The heated plate of a bench press needs a lid over its back, to hold insulation down and keep fingers and lint off live terminals. Positions are from the plate's centre, heights from its heated underside.

- Plate: aluminium, 380 x 300 mm, up to 232 °C. The rim must stay above the heated face.
- Posts 36.2 mm high: two M5 at 31 mm left and right, where the press clamps the lid under a disc 158 mm in diameter, and four M4 at (±175, ±130).
- Insulation, 384 x 304 mm, fills the space up to 34 mm.
- Two handles at 151 mm left and right, each with M5 screws 122 mm apart; the user swings the head by them. Under the lid, an aluminium plate of 170 x 48 x 1.9 mm backs each handle and presses on the insulation.
- A 7 mm heater cord enters near the rear through a bush for a 12.7 mm hole, above terminals that stand 29 mm high.
- An M4 earth stud is needed.
- A column sleeve stands 180 mm behind the centre.
- 20,000 a year.

Heat and growth govern this lid. It is drawn from 0.76 mm DC01 steel and powder-coated, with the earth connection left bare.

The tray is 396 mm wide and 324 mm deep over its corners. At its middle it is 314 mm deep, which leaves 23 mm to the sleeve. It is 31 mm high, so its rim ends 6 mm above the heated face. Edges have a 6 mm radius for drawing.

The plate's corner posts move 218 x 22e-6 x 210 = 1.0 mm outwards when hot. Screwed tight there, the thin sheet would be stretched past its yield. It is clamped only at the two middle holes. The corner holes are slots pointing at the centre, 6 mm wide with 1.2 mm of travel each way, for shoulder screws.

Four bent ribs, two on each side and 2 mm high, stiffen the top from front to rear. A bump 8 mm high at the back gives the cord room above the terminals. Holes for bush, handles and earth stud complete it.

CAD program (CadQuery, mm):

```python
"""Cover."""

from math import atan2, degrees
import cadquery as cq

COVER_W = 396
COVER_D = 314
COVER_H = 31
COVER_T = 0.76
COVER_EDGE = 6
CORNER_STEP, CORNER_X, CORNER_R = 5, 130, 22
BEADS, BEAD_R, BEAD_H = [((168, 149), (114, 60)), ((144, 147), (93, 62))], 9, 2  # outer end, knee
BUMP_W, BUMP_D, BUMP_Y, BUMP_H, BUSH, BUSH_HOLE = 78, 54, 118, 8, (-20, 112), 12.7
COVER_SCREWS = [(s * 175, t * 130) for t in (-1, 1) for s in (-1, 1)]
STEP_D = 5.5
GROWTH = 1.2
FIXING = [(-31, 0), (31, 0)]
HANDLE_X = 151
HANDLE_PITCH = 122
HANDLE_SCREWS = [(s * HANDLE_X, t * HANDLE_PITCH / 2) for s in (-1, 1) for t in (-1, 1)]
COVER_EARTH = (0, COVER_D / 2, -12)


def bore(places, d, depth, z=0):
    """Plain holes that go down from the level z."""
    return cq.Workplane("XY", origin=(0, 0, z)).pushPoints(places).circle(d / 2).extrude(-depth)


def tray(outline, height, edge, inset):
    """The outside of a drawn tray whose top is z = 0, or its inside."""
    form = cq.Workplane("XY").add(outline).toPending()
    if inset:
        form = form.offset2D(-inset)
    form = form.extrude(height - inset).translate((0, 0, -height))
    return form.faces(">Z").edges().fillet(edge - inset)


def cover_outline():
    x, y, step = COVER_W / 2, COVER_D / 2, CORNER_STEP
    quarter = [(CORNER_X - step, y), (CORNER_X + step / 2, y + step), (x, y + step)]
    half = quarter + [(a, -b) for a, b in quarter[::-1]]
    points = (half + [(-a, -b) for a, b in half])[::-1]
    outline = cq.Wire.makePolygon(points, close=True)
    outline = outline.fillet2D(9, [v for v in outline.Vertices() if abs(v.X) < x - 1])
    return outline.fillet2D(CORNER_R, [v for v in outline.Vertices() if abs(v.X) > x - 1])


def bead(end, knee, inset):
    """A stiffening rib from the front corner past the disc to the rear corner."""
    z = BEAD_H - BEAD_R
    points = [
        cq.Vector(end[0], -end[1], z),
        cq.Vector(knee[0], -knee[1], z),
        cq.Vector(*knee, z),
        cq.Vector(*end, z),
    ]
    path = cq.Workplane(obj=cq.Wire.makePolygon(points).fillet(50))
    rib = (
        cq.Workplane(cq.Plane(points[0], normal=points[1] - points[0]))
        .circle(BEAD_R - inset)
        .sweep(path)
    )
    for point, before in ((points[0], points[1]), (points[3], points[2])):
        cone = cq.Solid.makeCone(BEAD_R - inset, 3 - inset, 9, pnt=point, dir=point - before)
        rib = rib.union(cq.Workplane(obj=cone))
    above = cq.Workplane("XY", origin=(0, 0, -inset - 0.5)).box(
        COVER_W, COVER_W, 10, centered=(True, True, False)
    )
    return rib.intersect(above)


def cover_form(inset):
    bump_outline = (
        cq.Sketch()
        .rect(BUMP_W - 1.04 * inset, BUMP_D - 1.04 * inset)
        .vertices()
        .fillet(16 - 0.52 * inset)
    )
    bump = (
        cq.Workplane("XY", origin=(0, BUMP_Y, -inset))
        .placeSketch(bump_outline)
        .extrude(BUMP_H, taper=35)
    )
    bump_foot = cq.selectors.BoxSelector(
        (-BUMP_W / 2 - 1, 0, -inset - 0.01), (BUMP_W / 2 + 1, COVER_D / 2 - 8, -inset + 0.01)
    )
    form = (
        tray(cover_outline(), COVER_H, COVER_EDGE, inset)
        .union(bump)
        .faces(">Z")
        .edges()
        .fillet(5 - inset)
        .edges(bump_foot)
        .fillet(3 + inset)
    )
    for end, knee in BEADS:
        rib = bead(end, knee, inset)
        form = form.union(rib).union(rib.mirror("YZ"))
    return form


COVER_HOLES = [(HANDLE_SCREWS, 5.5), (FIXING, 5.5), ([BUSH], BUSH_HOLE)]

cover = cover_form(0).cut(cover_form(COVER_T))

# the slots point at the middle, where the cover is clamped
for x, y in COVER_SCREWS:
    slot = (
        cq.Workplane("XY", origin=(x, y, 0))
        .slot2D(2 * GROWTH + STEP_D + 0.5, STEP_D + 0.5, degrees(atan2(y, x)))
        .extrude(-COVER_T)
    )
    cover = cover.cut(slot)

for places, d in COVER_HOLES:
    cover = cover.cut(bore(places, d, 20, 15))

cover = cover.cut(cq.Workplane("XZ", origin=COVER_EARTH).circle(2.25).extrude(2))

result = cover
```
